- Ties a levelling link to a robot's wrist, so that the carton stays level.
- Datum: outer face of the wrist's near side.
- The wrist has two 8 mm sides, 144 mm over their outer faces, with reamed 20 mm holes in line. A tube between them keeps them apart.
- Beyond the far side come a 6 mm spacer and the link's bearing, 20 mm bore and 16 mm wide.
- An M16 nut, 14.8 high, on a 2.5 mm washer closes the stack.
- Load on the bearing: 3 kN with the carton held still, 6 kN allowing for acceleration, in both directions.
- The link swings on its bearing; the pin stands still.
- The pin goes in from the near side. 150 a year.

The bearing hangs outside the wrist, its middle 14 mm from the far side's face. There 6 kN bends the pin with 84 N m, and on 20 mm that is 84,000 / 785 = 107 MPa. Tempered 42CrMo4 takes this for good, even reversing.

The stack is 144 + 6 + 16 = 166 long. I end the 20 mm shank at 165, so the nut clamps the stack and not the pin's own shoulder. The shank is 0.04 under size and slides through both holes by hand. The M16 end is 20 long, and shows just under 2 mm past the nut.

A 30 x 5 head bears on the near side. A 10 mm hexagon socket in it, 7 deep, lets a key hold the pin while the nut is drawn up; a slim round head has no flats for a spanner. It is turned from tempered bar, threaded, broached and blackened.

CAD program (OpenSCAD, mm):

```openscad
// Ear pin.

$fn = 96;
eps = 0.01;

SLIP = 0.04;
LEAD = 0.5;
PLAIN_20 = [20, 35, 16];  // d, outer, w
PIN_D = 20;
PIN_THREAD = 16;
PIN_HEAD = [30, 5];
PIN_SPACER = [26, 6];
PIN_KEY = [10, 7];
NOSE_R = 72;

stack = 2 * NOSE_R + PIN_SPACER[1] + PLAIN_20[2];
stud = 20;

// Half section of the turned pin, with every outer corner chamfered.
module half_section(head, shank, thread) {
    r_head = head[0] / 2;
    r_shank = shank[0] / 2;
    r_thread = thread[0] / 2;
    shoulder = shank[1];
    end = shoulder + thread[1];

    polygon([
        [0, -head[1]],
        [r_head - LEAD, -head[1]],
        [r_head, -head[1] + LEAD],
        [r_head, -LEAD],
        [r_head - LEAD, 0],
        [r_shank, 0],
        [r_shank, shoulder - LEAD],
        [r_shank - LEAD, shoulder],
        [r_thread, shoulder],
        [r_thread, end - LEAD],
        [r_thread - LEAD, end],
        [0, end]
    ]);
}

module hexagon_socket(key, depth) {
    translate([0, 0, -eps])
        cylinder(r = key / 2 / cos(30), h = depth + eps, $fn = 6);
}

// A key in its head holds it while the nut is drawn up.
module headed_pin(head, key, shank, thread) {
    difference() {
        rotate_extrude()
            half_section(head, shank, thread);

        translate([0, 0, -head[1]]) {
            translate([0, 0, -eps])
                rotate([0, 0, 180 / $fn])
                    cylinder(d = key[0], h = key[1] + 2 + eps);
            hexagon_socket(key[0], key[1]);
        }
    }
}

headed_pin(PIN_HEAD, PIN_KEY, [PIN_D - SLIP, stack - 1], [PIN_THREAD, stud]);
```
